A small gear is wanted for the rear end of a robot's innermost wrist shaft, 300 a year. Measure z forward from the gear's rear face.

- Pinion: 23 teeth, module 2, 20°, 60 mm away, covering z = -2 to 16.
- Shaft: 20 mm journal, beginning at z = 0.5, with a threaded end; its key seat can be cut to suit you.
- Bearing: the inner ring of a 20 mm ball bearing must be located at z = 27. A shoulder of the shaft backs it at z = 39.
- Seal: a 30 mm lip runs on the gear at z = 18.25 to 25.25.
- Next gear: its collar, 54 mm outside and 42 inside, starts at z = 17 and surrounds the seal.

The gear passes 35 N m at peak and turns at up to 1,940 rpm, in oil.

With 60 mm between centres and a 23-tooth pinion, the gear has 37 teeth and is 78 mm across. Its teeth are 16 mm wide and end 1 mm before the next gear's collar. The peak force is 35 / 0.037 = 950 N.

From there a 30 mm hub runs to z = 27. It is the seal's land, and its end locates the bearing. This hub is the tight spot: a normal 6 × 6 key would leave 1.9 mm of metal over the keyway's corners. A low 6 × 4 key leaves 2.7.

The bore is a light press fit on the shaft. Since the shaft ends 0.5 mm inside the rear face, a washer and end screw can clamp the gear. The keyway is open at both ends and passes under the seal, so by itself the gear would let oil through its bore. The washer therefore closes the keyway, whose corners lie 12.3 mm from the axis. I have asked its designer for 27 mm across: inside a 0.5 mm chamfer it still laps the corners by 0.7 mm, and the gear's rear face is flat there to take it. The fitter beds the washer and the screw's head in sealant.

Teeth and seal land both need a hard skin, so the piece is 16MnCr5, turned, broached, hobbed and case-hardened. Bore and land are ground afterwards.

CAD program (FreeCAD, mm):

```python
"""J6 gear."""

import math
import FreeCAD as App
import Part
from FreeCAD import Vector

PLAY = 0.04  # off the shaft, in a slip fit
SNUG = 0.01  # off the bore of a keyed gear, which is pressed on cold


def polar(r, angle):
    return r * math.cos(math.radians(angle)), r * math.sin(math.radians(angle))


J6_KEY = (6, 4, 18)  # DIN 6885 A; the thin hub of the J6 gear takes the low form


def key_depth(key):
    return 0.6 * key[1]


def keyway_top(d, key):
    return d / 2 + key[1] - key_depth(key) + 0.3


def keyway(d, key, z0, z1):
    width = key[0] + PLAY
    return Part.makeBox(keyway_top(d, key), width, z1 - z0, Vector(0, -width / 2, z0))


WRIST_MODULE, J6_GEAR_TEETH = 2, 37
J6_GEAR_AT, J6_FACE = 54, 16  # along the forearm

PRESSURE_ANGLE, BACKLASH = math.radians(20), 0.04  # off each gear and each splined shaft: 0.08 in a mesh, 1.2 arcmin at the flange for the whole J6 train


def half_gap(module, count, backlash, at):
    """Half the angle of a tooth gap at a radius."""
    r = module * count / 2
    base = r * math.cos(PRESSURE_ANGLE)
    involute = lambda angle: math.tan(angle) - angle
    return math.degrees(math.pi / 2 / count + backlash / 2 / r - involute(PRESSURE_ANGLE) + involute(math.acos(base / max(at, base))))


def flank(module, count, backlash):
    """Root, form, middle and tip of an involute flank as (r, half the gap's angle)."""
    r = module * count / 2
    root, tip = r - 1.25 * module, r + module
    form = max(r * math.cos(PRESSURE_ANGLE), root)
    return [(at, half_gap(module, count, backlash, at)) for at in (root, form, 0.55 * form + 0.45 * tip, tip)]


def gap_face(points):
    """A tooth gap from one flank's (height, half width) points, open beyond the tip."""
    root, form, middle, tip = [Vector(x, y, 0) for x, y in points]
    over = tip + Vector(0.6, 0.3, 0)
    other = lambda p: Vector(p.x, -p.y, p.z)
    edges = [
        *Part.makePolygon([other(form), other(root), root, form]).Edges,
        Part.Arc(form, middle, tip).toShape(),
        *Part.makePolygon([tip, over, other(over), other(tip)]).Edges,
        Part.Arc(other(tip), other(middle), other(form)).toShape(),
    ]
    return Part.Face(Part.Wire(edges))


def cut_teeth(blank, module, count, width):
    """Spur teeth, with a tooth on +x."""
    points = [polar(*p) for p in flank(module, count, BACKLASH)]
    gap = gap_face(points).extrude(Vector(0, 0, width))
    gaps = [gap.rotated(Vector(0, 0, 0), Vector(0, 0, 1), (k + 0.5) * 360 / count) for k in range(count)]
    return blank.cut(gaps)


JOURNAL = 20
SMALL_BEARING_AT = 81  # along the forearm
J6_LAND = 30
J6_HUB, SMALL_BORE = SMALL_BEARING_AT - J6_GEAR_AT, JOURNAL - SNUG

tip_r = WRIST_MODULE * (J6_GEAR_TEETH + 2) / 2
land_r = J6_LAND / 2
bore_r = SMALL_BORE / 2
section = [
    (tip_r - 0.4, 0), (tip_r, 0.4),
    (tip_r, J6_FACE - 0.4), (tip_r - 0.4, J6_FACE),
    (land_r, J6_FACE),
    (land_r, J6_HUB - 1), (land_r - 1, J6_HUB),
    (bore_r + 0.5, J6_HUB), (bore_r, J6_HUB - 0.5),
    (bore_r, 0.5), (bore_r + 0.5, 0),
]
profile = Part.Face(Part.makePolygon([Vector(r, 0, z) for r, z in section + section[:1]]))
# The seam of the turned faces lies in a tooth gap
profile.rotate(Vector(0, 0, 0), Vector(0, 0, 1), 180 / J6_GEAR_TEETH)
blank = profile.revolve(Vector(0, 0, 0), Vector(0, 0, 1), 360)

gear = cut_teeth(blank, WRIST_MODULE, J6_GEAR_TEETH, J6_FACE)

# The end washer, 27 across and bedded in sealant, closes the keyway at z = 0
gear = gear.cut(keyway(JOURNAL, J6_KEY, 0, J6_HUB))

result = gear.removeSplitter()
Part.show(result)
```
